- An M3 bolt crosses a drone's arm tube and the socket around it. This part lets the bolt be tightened without squashing them.
- Datum: the bolt's axis, which crosses the tube's axis at a right angle.
- Socket: round, 34 mm outside. Tube: 30 mm outside, 0.8 mm aluminium wall. Both are drilled to suit this part.
- Three motor leads run along the tube above the bolt. Their undersides are 2.85 mm above its axis.
- Bolt tension: about 1 kN. Vibration from the rotor.
- It is pushed in from one side at assembly, through both walls of the tube.
- Needed: 1,200 a year.

A thin tube cannot resist bolt tension, so the load must go through a spacer as long as the socket is wide. I turn it from 6061, 34 mm long, and the head and nut pull against its ends.

The bore is 3.2 mm, to clear M3. The outside is limited by the leads: at 5 mm the sleeve reaches 2.5 mm above the axis and leaves them 0.35 mm. Its section is π/4 x (5² - 3.2²) = 11.6 mm², so 1 kN gives 86 MPa, well within the alloy's strength.

One end has a 0.3 mm lead-in, which finds the far holes as the sleeve is pushed through.

The model, in FreeCAD:

```python
"""Arm sleeve."""

import FreeCAD as App
import Part
from FreeCAD import Vector

SLEEVE_D = 34
ARM_SLEEVE_D = 5  # keeps the cross bolt from crushing the tube
CLEAR = {3: 3.2, 4: 4.2, 5: 5.2}
SLEEVE_LEAD = 0.3


def turned(profile):
    """A body of revolution about z through (radius, z)."""
    points = [Vector(r, 0, z) for r, z in profile]
    face = Part.Face(Part.makePolygon(points + points[:1]))
    return face.revolve(Vector(0, 0, 0), Vector(0, 0, 1), 360)


d = ARM_SLEEVE_D
inside = CLEAR[3]
length = SLEEVE_D

result = turned([(inside / 2, 0), (d / 2, 0), (d / 2, length - SLEEVE_LEAD), (d / 2 - SLEEVE_LEAD, length), (inside / 2, length)])
Part.show(result)
```
